Each phase of a servo motor starts at a stiff coil tail, and a flexible lead from the socket has to be screwed to it during assembly. We need the piece between the two, 18,000 a year.

- Tail: 3.3 mm wire, upright, soldered, at a radius of 58.6 mm and 11.5° about the motor's axis.
- Screw point: radius 67 mm, 26°. An M5 clinch nut goes in from below, with a shank 6.4 mm across and 0.9 mm long and a body of 8.7 mm.
- The lead's ring lug is 10 mm across and lies on top.
- It rests on a flat insulating tray, which has a 9.1 mm through hole for the nut's body. The tray's outer rim begins at a radius of 75 mm.
- 40 A continuous, 100 A at peak, about 100 °C, with vibration.

Tail and screw lie 17.9 mm apart on one flat floor, so a flat stamping does the job. Copper strip 1.5 mm thick is more than the nut's 0.9 mm shank needs to clinch into.

The neck is 5.5 mm wide. That makes 8.25 mm², or 4.8 A/mm² at 40 A. Round the screw it widens to a 15 mm disc. This carries the whole 10 mm lug, leaves 4.3 mm of metal round the nut's hole, and stops 0.5 mm short of the tray's rim.

The other end is a 6.5 mm eye with a 3.5 mm hole, a close fit on the tail for soldering. Inner corners are rounded to 0.75 mm for the die. The copper stays bare.

CAD program (CadQuery, mm):

```python
"""Terminal. Carries a clinch nut, to which a lead's lug is screwed."""

import math
import cadquery as cq

TOOTH_W, TIP_X = 19.5, 55.5
FILM = 0.25
WIRE_PITCH = 3.4
ROW_X = TIP_X + FILM + WIRE_PITCH / 2
LAYER_Y = [TOOTH_W / 2 + FILM + WIRE_PITCH * (0.5 + k * math.sin(math.pi / 3)) for k in (0, 1)]     # the second layer lies in the furrows of the first
BAR_T = 1.5
BAR_W = 5.5
EYE_D = 6.5
EYE_HOLE = 3.5
TERMINAL_AT = (67, 26)
TERMINAL_D = 15
CLINCH = (8.7, 2, 6.4, 0.9)                                     # M5 nut: body and its height, shank and its length


def polar(radius, degrees):
    return radius * math.cos(math.radians(degrees)), radius * math.sin(math.radians(degrees))


START = (ROW_X, LAYER_Y[0])
terminal = polar(*TERMINAL_AT)

# The bar runs along the local x axis, from the eye to the terminal
dx, dy = terminal[0] - START[0], terminal[1] - START[1]
length = math.hypot(dx, dy)
eye_end = math.sqrt((EYE_D / 2) ** 2 - (BAR_W / 2) ** 2)
terminal_end = length - math.sqrt((TERMINAL_D / 2) ** 2 - (BAR_W / 2) ** 2)

link = (
    cq.Workplane(cq.Plane(origin=(*START, 0), xDir=(dx, dy, 0), normal=(0, 0, 1)))
    .moveTo(eye_end, -BAR_W / 2)
    .lineTo(terminal_end, -BAR_W / 2)
    .threePointArc((length + TERMINAL_D / 2, 0), (terminal_end, BAR_W / 2))
    .lineTo(eye_end, BAR_W / 2)
    .threePointArc((-EYE_D / 2, 0), (eye_end, -BAR_W / 2))
    .close()
    .extrude(BAR_T)
    .edges("|Z")
    .fillet(BAR_T / 2)
)
link = link.faces(">Z").workplane(origin=(*START, BAR_T)).hole(EYE_HOLE)
link = link.faces(">Z").workplane(origin=(*terminal, BAR_T)).hole(CLINCH[2])

result = link
```
